If its drive overruns, a robot's arm carriage of 33 kg arrives at the end of its rail at 1.2 m/s, and this part must stop it through a bought damper with an M6 stud and 9 mm of stroke. The rail lies along a steel beam with a 6 mm wall; taking the beam's face on the rail's centre line as datum, the carriage's 15 mm plate strikes with its middle 42.5 mm in front of it. Between the rail's end and the beam's end cap there are 42 mm. The damper passes on about 5 kN at its peak. The yearly need is 400.

The blow lands 42.5 mm off the beam and tries to tip the stop over its rear edge with 5,000 x 0.0425 = 212 N m. The screws must therefore sit as far forward of that edge as they can. I make the base 37 mm long, with one M8 on the rail's line and a toe to one side that takes a second M8 near the front. Their distances from the heel are 13 and 29 mm, so the front screw sees 212,000 x 29 / (13² + 29²) = 6.1 kN.

The upright is 15 mm thick and 20 mm wide. At its root, 28.5 mm from the damper's axis, the stress is 142,500 / 750 = 190 MPa, under the 225 MPa of S235 in stock this thick. It is milled in two set-ups and zinc plated, and the damper's M6 thread goes through the upright.

The model, in FreeCAD:

```python
"""Kick stop. The origin is on the face that takes the damper, on the rail's centre line and level with the rail's seat, 5 in front of the beam's face; +y points into the beam."""

import math
import FreeCAD as App
import Part
from FreeCAD import Vector

CLEAR = {3: 3.4, 4: 4.5, 5: 5.5, 6: 6.6, 8: 9, 10: 11, 12: 13.5, 16: 18}
GUIDE_20 = {"rail_w": 20, "height": 30}  # HGH20
PAD_T = 5
KICK_STOP_L = 37
KICK_STOP_H = 48
KICK_STOP_T = 15
KICK_STOP_GRIP = 14
KICK_STOP_SCREWS = [(-8, -18), (-24, 0)]
PLATE_T = 15
PLATE_BACK = PLATE_T + GUIDE_20["height"]


def outline(corners, y):
    """A face at y through corners (x, z) or (x, z, radius)."""
    points, ends, arcs = [Vector(c[0], y, c[1]) for c in corners], [], []
    for k, corner in enumerate(corners):
        here = points[k]
        back = (points[k - 1] - here).normalize()
        ahead = (points[(k + 1) % len(points)] - here).normalize()
        radius, half = corner[2] if len(corner) > 2 else 0, back.getAngle(ahead) / 2
        reach = radius / math.tan(half)
        ends.append((here + back * reach, here + ahead * reach))
        if radius:
            middle = here + (back + ahead).normalize() * (radius / math.sin(half) - radius)
            arcs.append(Part.Arc(ends[-1][0], middle, ends[-1][1]).toShape())
        else:
            arcs.append(None)
    edges = []
    for k, arc in enumerate(arcs):
        if (ends[k - 1][1] - ends[k][0]).Length > 1e-6:
            edges.append(Part.LineSegment(ends[k - 1][1], ends[k][0]).toShape())
        if arc:
            edges.append(arc)
    return Part.Face(Part.Wire(edges))


half = GUIDE_20["rail_w"] / 2

# the toe takes a second screw, far from the heel
toe = outline(
    [(0, half), (-KICK_STOP_L, half, 2), (-KICK_STOP_L, -half, 2), (-KICK_STOP_T, -26, 4), (0, -26, 4)],
    PAD_T,
).extrude(Vector(0, -KICK_STOP_GRIP, 0))
heel = Part.makeBox(KICK_STOP_T, KICK_STOP_H, 2 * half, Vector(-KICK_STOP_T, -KICK_STOP_H, -half))
stop = toe.fuse(heel).removeSplitter()

holes = [
    Part.makeCylinder(CLEAR[8] / 2, KICK_STOP_GRIP, Vector(x, PAD_T, z), Vector(0, -1, 0))
    for x, z in KICK_STOP_SCREWS
]
holes.append(Part.makeCylinder(6 / 2, KICK_STOP_T, Vector(0, PLATE_T / 2 - PLATE_BACK, 0), Vector(-1, 0, 0)))
stop = stop.cut(holes).removeSplitter()

result = stop
Part.show(result)
```
